- Anchors a ukulele's neck inside the body and joins the two sides at their seam.
- Datum: the sides' inner face on the centre line, with depths measured from the top's outer face.
- The sides are 2 mm thick and flat for 50 mm across the seam.
- Top and back, each 2 mm thick, are glued to the block's ends. The body is 65 mm deep here, and the back falls away 1 mm in 35 toward the tail.
- Two 8 mm dowels come through 9 mm holes in the sides at depths of 12 and 36 mm and reach 15 mm past the datum.
- The neck's heel outside is 48.6 mm wide.
- Strings pull with 270 N, 8.5 mm above the top, trying to open the heel.
- A cross bar's face is 54.5 mm from the datum.
- 3,000 a year.

Opening the heel means pulling on the dowels. If the lower one worked alone it would take 270 × 8.5 / 36 = 64 N, over about 375 mm² of glue in the block, or 0.17 MPa. Dowels are therefore enough, and no bolts are needed.

The holes are 16 mm deep, 1 mm more than the dowels reach, so the neck closes fully and spare glue has somewhere to go. The block is 25 mm thick, which keeps 9 mm of wood behind the holes.

At 48 mm wide it backs almost the whole heel and still sits on the flat part of the sides. The inner corners are chamfered by 6 mm to save weight.

It is mahogany, sawn from a bar of constant section with a sloping cut for the back. The holes are drilled to the dowels' own 8 mm, so the block and not the sides places the neck.

CAD program (OpenSCAD, mm):

```openscad
// Neck block.

$fn = 96;

BODY_L = 349;
DEPTH_NECK = 65;  // the back is a flat slope without an arch
DEPTH_TAIL = 75;
PLATE_T = 2;
SIDE_T = 2;
NECK_BLOCK = [48, 25, 6];
DOWEL_D = 8;
DOWEL_DEPTHS = [12, 36];
BLOCK_HOLE_DEEP = 16;
BACK_SLOPE = atan((DEPTH_TAIL - DEPTH_NECK) / BODY_L);
BACK_SHIFT = 0.15;  // centres the leaning back on the sides
eps = 0.01;

// Parallel to the back and so far inside it, for a piece whose origin is y from the tail.
module back_plane(inside, y = 0) {
    translate([0, BACK_SHIFT - y, -DEPTH_TAIL])
        rotate([BACK_SLOPE, 0, 0])
            translate([0, 0, inside])
                children();
}

// Flat against the sides on y = 0, chamfered toward the inside of the body.
module block_section(size) {
    w = size[0];
    t = size[1];
    c = size[2];
    polygon([
        [-w / 2, 0], [w / 2, 0], [w / 2, c - t],
        [w / 2 - c, -t], [c - w / 2, -t], [-w / 2, c - t]
    ]);
}

module block() {
    translate([0, 0, -PLATE_T - DEPTH_TAIL])
        linear_extrude(height = DEPTH_TAIL)
            block_section(NECK_BLOCK);
}

module below_back() {
    back_plane(PLATE_T, BODY_L - SIDE_T)
        translate([0, 0, -DEPTH_TAIL / 2])
            cube([3 * BODY_L, 3 * BODY_L, DEPTH_TAIL], center = true);
}

module dowel_holes() {
    for (deep = DOWEL_DEPTHS)
        translate([0, eps, -deep])
            rotate([90, 0, 0])
                cylinder(d = DOWEL_D, h = BLOCK_HOLE_DEEP + eps);
}

difference() {
    block();
    below_back();
    dowel_holes();
}
```
